As a breaker pole opens, its piston compresses SF6. Once the arc's own pressure shuts the way forward, that gas must escape, or it brakes the contacts. I need the moving piece of a relief valve that opens at about 0.1 MPa.

Take the piston's rear face as zero:

- **Ports:** twelve 10 mm holes on a 54 mm circle. Inside them the face begins at 40 mm across. Outside them, from 69 mm across, lie the refill ports, which must stay open.
- **Rod:** 35.9 mm across, it runs through the middle and slides 120 mm at each operation.
- **Spring:** 54 mm outside, 3 mm wire, 28 mm long with the valve shut; it then presses with 92 N.
- **Ledge:** the spring stands on it, 31 mm behind the face. It begins at 42 mm across, and may also stop the valve.
- **Room:** an 88 mm bore.

The gas is hot and carries arc products, and nobody can reach the valve between overhauls. One goes in each pole, so plan for 600 a year.

One turned piece can be disc, guide and stop together: a flange with a sleeve behind it. Aluminium keeps it light, so it opens quickly. The bore, along which the rod slides, is left bare, so its wear is to be tested.

- **Flange:** 67 mm across and 3 mm thick. The ports' outer edges lie at 64 mm, so it overlaps them by 1.5 mm. The refill ports begin 1 mm outside its rim and stay open.
- **Opening pressure:** the ports add up to 12 x 78.5 = 942 mm², and 92/942 = 0.098 MPa.
- **Sleeve:** 47 mm outside, which centres the spring's 48 mm inside. The 36.2 mm bore rides on the rod over the full 25 mm, so the disc can't tilt and jam.
- **Lift:** at 25 mm long, the piece stops on the ledge after 31 - 25 = 6 mm. The gap round the rim is then π x 67 x 6 = 1,260 mm², more than the ports, so the valve doesn't throttle them. The stop also saves the spring from being crushed.

CAD program (build123d, mm):

```python
"""Relief valve. Vents the compression chamber once the arc's pressure has shut the transfer valve."""

from math import acos, sin, tan
from build123d import *

ROD_R = 18
RELIEF_PORT_D = 10
RELIEF_CIRCLE = 27
RELIEF_LIFT = 6
RELIEF_T = 3
RELIEF_SPRING_L = 28
HERE = Pos()


def corner_arc(before, corner, after):
    """Start, middle and end of a corner's radius; a chamfer is two points, and a sharp corner one."""
    p = Vector(*corner[:2])
    if len(corner) < 3:
        return [p]
    a, b = (Vector(*before[:2]) - p).normalized(), (Vector(*after[:2]) - p).normalized()
    half, r = acos(a.dot(b)) / 2, corner[2]
    if r < 0:
        return [p - a * r, p - b * r]
    return [p + a * (r / tan(half)), p + (a + b).normalized() * (r / sin(half) - r), p + b * (r / tan(half))]


def outline(points, plane=Plane.XY):
    """A closed sketch through corners (u, v), (u, v, radius) or (u, v, -chamfer)."""
    if sum(a[0] * b[1] - b[0] * a[1] for a, b in zip(points, [*points[1:], points[0]])) < 0:
        points = points[::-1]
    arcs = [corner_arc(points[k - 2], points[k - 1], points[k]) for k in range(len(points))]
    edges = []
    for arc, following in zip(arcs, [*arcs[1:], arcs[0]]):
        edges += [Edge.make_three_point_arc(*arc)] if len(arc) == 3 else [Edge.make_line(*arc)] if len(arc) == 2 else []
        edges += [Edge.make_line(arc[-1], following[0])] if (arc[-1] - following[0]).length > 1e-6 else []
    with BuildSketch(plane) as sketch:
        add(Face(Wire(edges)))
    return sketch.sketch


def turn(points, on=HERE, mode=Mode.ADD):
    """Revolves a section of (r, z) corners about the z of a place."""
    revolve(on * outline(points, Plane.XZ), Axis.Z.located(on), mode=mode)


length, rim = RELIEF_T + RELIEF_SPRING_L - RELIEF_LIFT, RELIEF_CIRCLE + RELIEF_PORT_D / 2 + 1.5
with BuildPart() as piece:
    turn([(ROD_R + 0.1, 0), (rim, 0), (rim, RELIEF_T), (23.5, RELIEF_T), (23.5, length), (ROD_R + 0.1, length)])

result = piece.part
```
